The oscillator of a proximity sensor must be screened from the capacitance of its surroundings, without forming a closed loop round the coil's field. Zero is the back of the ferrite core.

A board, 7 mm wide and 0.8 mm thick, stands on edge in a 0.9 mm groove across that 7.35 mm core, centred on the axis. The core's edges have 0.15 mm chamfers. Its oscillator parts fill about the first 17 mm. They rise at most 1.2 mm and lie within 2.3 mm of the centre line; on the underside they rise only 0.6 mm and lie within 1.6 mm, so its edge strips are bare there. There is a 0 V pad on the underside, 18.5 to 20.5 mm back and 2.7 mm from the centre line. A resistor that starts at 23 mm is laser trimmed later and must stay open. On the underside, 33 to 37 mm back, a diode 1.7 mm high lies 0.6 to 2.4 mm from the centre line on the pad's side; no other part on the underside rises over 1.2 mm.

A plastic cap with a 7.79 mm bore slides over the first 6 mm, and resin then fills all gaps. The piece goes on by hand from the board's far end. Plan for 200,000 a year.

Only 0.39 mm lies between the 7.4 mm that a thin sleeve needs and the cap's bore, so I use bare copper foil, 0.1 mm thick, and let the resin insulate it. It solders directly and can be blanked and curled on a multi-slide.

The sleeve is 7.2 mm inside, which clears the board's corners by about 0.08 mm, and 18 mm long. It wraps 325° and leaves a slit of about 1.3 mm, so it can't act as a shorted turn. A short straight lip ends the curl.

At the other edge a 1.3 mm flange hooks under the board and stops the sleeve turning one way; solder holds it the other way. The flange reaches in to 2.2 mm from the centre line, 0.2 mm too far to slide straight past the diode. So the sleeve goes on a quarter turn round, with the flange below the middle of the board. The flange then passes about 1 mm beside the diode and, even with the sleeve's play, at least 1.3 mm below the board, clear of the other parts. Beyond the diode the flange is swung back under the board's edge, 2.2 mm from the axis; the oscillator's parts on that face reach only 1.9 mm. Its front end stops on the core. Only about 0.05 mm of the foil bears there, beside the groove, so it sets the position and carries no load. A tab, 1 × 2.5 mm, reaches out behind the sleeve to the 0 V pad, where an iron can get at it.

The part in CadQuery (millimetres):

```python
"""Shield. A slit sleeve round the oscillator. Its flange hooks under the board's edge and stops on the core.

Here z = 0 is the sensing face, so the back of the core is at z = 5.
"""

import math

import cadquery as cq

CAP_WALL = 0.8
CORE_H = 4.2
CORE_BACK = CAP_WALL + CORE_H
BOARD_T = 0.8
SHIELD_L, SHIELD_R, SHIELD_WRAP = 18, 3.6, 325
FOIL, SHIELD_FLANGE, SHIELD_LIP = 0.1, 1.3, 0.3
TAB_L, TAB_W = 2.5, 1
SHIELD_END, FLANGE_EDGE = CORE_BACK + SHIELD_L, SHIELD_R - FOIL - SHIELD_FLANGE


def polar(radius, angle):
    return radius * math.cos(math.radians(angle)), radius * math.sin(math.radians(angle))


outer_r = SHIELD_R + FOIL

shield = (
    cq.Workplane("XY", origin=(0, 0, CORE_BACK))
    # Inner face, from the flange round to the lip
    .moveTo(FLANGE_EDGE, -BOARD_T / 2)
    .lineTo(SHIELD_R - FOIL, -BOARD_T / 2)
    .tangentArcPoint((FOIL, FOIL))
    .lineTo(SHIELD_R, 0)
    .threePointArc(polar(SHIELD_R, SHIELD_WRAP / 2), polar(SHIELD_R, SHIELD_WRAP))
    .polarLine(SHIELD_LIP, SHIELD_WRAP + 90)
    # Outer face, back to the flange
    .polarLine(FOIL, SHIELD_WRAP)
    .polarLine(SHIELD_LIP, SHIELD_WRAP - 90)
    .threePointArc(polar(outer_r, SHIELD_WRAP / 2), (outer_r, 0))
    .lineTo(outer_r, -BOARD_T / 2 + FOIL)
    .tangentArcPoint((-2 * FOIL, -2 * FOIL))
    .lineTo(FLANGE_EDGE, -BOARD_T / 2 - FOIL)
    .close()
    .extrude(SHIELD_L)
)

# Tab behind the sleeve, soldered to 0 V in the open
tab = cq.Workplane("XY", origin=(FLANGE_EDGE, -BOARD_T / 2 - FOIL, SHIELD_END)).box(
    TAB_W, FOIL, TAB_L, centered=False
)

result = shield.union(tab, clean=False)
```
